Three friction brakes in the palm of a poseable hand each need a pad between a coil spring and a moving nylon part. That makes 300 a year.

Take the friction face as datum. The pad slides in a drilled 4.7 mm hole in nylon, square to that face. The spring stands on the hole's floor, 11.9 mm behind the datum. It is 4.5 mm outside, of 0.9 mm wire, and must be 7.9 mm long when fitted, where it gives 60 N.

In two of the brakes the pad rubs on a flat nylon face. In the third it rubs on the rim of an eye of 6 mm radius. The moving parts turn back and forth by up to 74 degrees.

The pad is dropped in after the spring, with the hole's mouth upward, and is then shut in by the part that it rubs on. It runs dry, indoors, and must not cut into the nylon.

The spring's fitted length settles the pad's: 11.9 - 7.9 = 4 mm from face to shoulder.

The body is 4.6 mm across, 0.1 mm under the hole. Over 4 mm of length it can tilt by only about 1.5 degrees, so the spring can press the face flat on its partner. The face itself is plain, since the same pad has to serve a flat and a round rim. A bevel, 0.4 mm across and 0.2 mm deep, takes away the sharp edge that would scrape the nylon, and leaves a face of 3.8 mm. On the flat partner 60 N then gives about 5 MPa. The eye's rim is the harder case, since the face touches it only along a line. With a modulus of 1700 MPa for the nylon, 60 N flattens that line to a band about 0.5 mm wide, with 32 MPa on average and 41 MPa in its middle. That is still under the 45 MPa or so that printed nylon 12 bears, but not by much, so this rim will creep and wear first. The spring follows it, and loses about 3 N for each 0.1 mm.

Behind the shoulder a spigot of 2.6 mm, 1 mm long, enters the spring's 2.7 mm bore. It leads the pad in and keeps the spring centred.

All of this is round, so the pad is turned from 6061-T6 bar in one set-up. It is then anodised, for a hard dry face against the nylon.

CAD program (build123d, mm):

```python
"""Palm friction pad."""

from collections import namedtuple
from build123d import *

Brake = namedtuple("Brake", "wire outer coils free fitted pad hole")
PALM_BRAKE = Brake(0.9, 4.5, 5, 10, 7.9, 4, 4.7)
PAD_PLAY, PAD_EDGE, PAD_NOSE = 0.1, 0.4, 0.2  # in its hole and in its spring; the bevel round its face, across and along
PAD_SPIGOT = 1  # it leads the pad in, and centres the spring


def pad_sizes(brake):
    """The diameters of a pad and of its spigot."""
    return brake.hole - PAD_PLAY, brake.outer - 2 * brake.wire - PAD_PLAY


brake = PALM_BRAKE

r, spigot = (size / 2 for size in pad_sizes(brake))
with BuildPart() as part:
    with BuildSketch(Plane.XZ):
        Polygon((0, 0), (r - PAD_EDGE, 0), (r, PAD_NOSE), (r, brake.pad), (spigot, brake.pad), (spigot, brake.pad + PAD_SPIGOT),
                (0, brake.pad + PAD_SPIGOT), align=None)
    revolve(axis=Axis.Z)

result = part.part
```
